The closing spring of a circuit breaker hangs on an M12 eye bolt that passes down through the housing's 3 mm floor. This part takes the bolt's pull under that floor and hands it to two ribs.

Take the bolt's axis as datum. The ribs stand on top of the floor, 4 mm thick, with their inner faces 28 mm either side of the axis. The floor has a 22 mm hole round the bolt. A jam nut sits in that hole, on top of this part; the main nut, with a 24 mm washer, tightens from below and is reached through the truck. The truck's floor lies 45 mm underneath.

The pull is upward. It swings between 520 and 2790 N at each of 10,000 operations. Expect dust and occasional condensation. We build 1500 breakers a year, with one of these in each.

A 2790 N pull in the middle of a 3 mm floor would dish it, so this plate bridges the two ribs. It is laser-cut from S235 and welded under the floor.

It works as a beam on the ribs' centres, 60 mm apart: 2790 N x 60 / 4 = 42 N m. The weakest section is across the 13 mm bolt hole, where 40 - 13 = 27 mm of width remains. At 8 mm thick that gives 42,000 / (27 x 8² / 6) = 146 MPa. A 6 mm plate would reach 259 MPa, above the steel's 235.

The bending falls off toward the ribs, so the outline tapers from 40 mm in the middle to 18 mm at the round ends. At 74 mm overall, the plate passes each rib's outer face by 5 mm, so both ribs bear on it over their full thickness.

The model, in OpenSCAD:

```openscad
// Closing spring lug. Lies under the housing's floor, from rib to rib; the nut
// of the spring's eye bolt bears on it, and is reached through the truck's floor.

$fn = 96;

RIB_GAP = 56;
LEVER_T = 8;

eps = 0.01;

// An arm: the band round two circles [u, v, radius].
module arm(a, b) {
    hull()
        for (c = [a, b])
            translate([c[0], c[1]])
                circle(r = c[2]);
}

difference() {
    linear_extrude(height = LEVER_T, center = true)
        for (s = [-1, 1])
            arm([0, 0, 20], [s * RIB_GAP / 2, 0, 9]);
    cylinder(r = 6.5, h = LEVER_T + 2 * eps, center = true);
}
```
